A small box of air valves rides on the upright shaft of a lifting tool. This part is its back wall, and everything in the box hangs on it. The datum is the middle of the wall.

- Shaft behind: 57 mm in diameter, its axis 38 mm from the wall's rear face
- Two flat pads on the shaft, 56 mm wide and 20 mm high, centred 42 mm above and below; each has two M5 threads 44 mm apart
- Box in front: square tube, 120 mm outside, 4 mm wall; four M4 screws run inside its corners, on a 104 mm square, and come 5 mm past the tube's rear end
- Valve block: 52 × 44 mm, held at the middle by two M4 screws, 18 mm apart on the level, which come 6 mm past its seat
- The valves blow their exhaust into the box; it must get out
- Mass carried: about 2 kg, and the pull of hoses
- 60 a year

The wall carries the valves, so they stay in place when the lid and the box are unscrewed. It is a flat plate of 6061 aluminium, light because it rides on the moving arm, laser-cut and then drilled and tapped in a jig. It is painted.

It matches the tube at 120 mm square with 4 mm corners. The thickness is 6 mm, set by the threads: the valve block's M4 screws use all of it, and the corner screws use 5 mm without coming out behind.

Four 5.5 mm holes, 44 mm apart and 84 mm between rows, take the M5 screws into the pads.

Six 6 mm vents let the exhaust out, some 170 mm² in all. They stand in two columns 84 mm apart, at the sides of the valve block. Behind, they open beside the shaft and between the pads, so nothing covers them.

The model, in build123d:

```python
"""Valve box back, drawn lying flat: the origin is the middle of its rear face, y points up the wall and z into the box."""

from dataclasses import dataclass
from functools import cache
from build123d import *

X = Vector(1, 0, 0)
Y = Vector(0, 1, 0)
CLEAR = {4: 4.5, 5: 5.5, 6: 6.6, 8: 9, 10: 11, 12: 13.5, 16: 18}
G18 = (9.73, 0.907)
BOX = 120
BOX_WALL = 4
BOX_BACK_T = 6
BOX_SCREWS = 104
BOX_SADDLE_HOLES = 44
BOX_SADDLES = 84
BOX_VENT, BOX_VENTS = 6, (84, 16)  # in the back


@dataclass(frozen=True, eq=False)
class Valve:
    size: tuple
    feet: tuple  # two M4 screws, at plus and minus this, or none
    ports: dict  # name: (face, along it, height, tube), or on top (Z, x, y, tube)
    knob: float = 0
    taps: tuple = ()  # on top: (x, y, thread)


ISLAND = Valve((52, 44, 44), (9, 0), dict(feed=(Y, 0, 28, 8), allow=(Y, 12, 24, 4), rear=(-Y, -19, 21.5, 6), front=(-Y, -19, 34.5, 6), shut=(-Y, 19.5, 21.5, 6), open=(-Y, 19.5, 34.5, 6),
                                          gripped=(-Y, 10, 28, 4), tap=(-X, 5, 23, 4), grip=(-X, -5, 33, 4), tilt=(-X, -5, 23, 4), release=(-X, 5, 33, 4), level=(X, -4, 23, 4),
                                          nothing=(-Y, 9, 38.5, 4), free=(Y, -12, 22, 4)), taps=((0, -12, G18),))
SIDES = (-1, 1)


def corners(x, y, z=0):
    return [Pos(i * x / 2, j * y / 2, z) for i in SIDES for j in SIDES]


def feet(valve):
    return [Pos(s * valve.feet[0], s * valve.feet[1]) for s in SIDES if valve.feet]


@cache
def make_valve_box_back():
    with BuildPart() as back:
        with BuildSketch():
            RectangleRounded(BOX, BOX, BOX_WALL)
        extrude(amount=BOX_BACK_T)
        with Locations(*corners(BOX_SADDLE_HOLES, BOX_SADDLES)):
            Hole(CLEAR[5] / 2)
        with Locations(*corners(BOX_SCREWS, BOX_SCREWS), *feet(ISLAND)):
            Hole(4 / 2)  # tapped
        with GridLocations(*BOX_VENTS, 2, 3):
            Hole(BOX_VENT / 2)
    return back.part


result = make_valve_box_back()
```
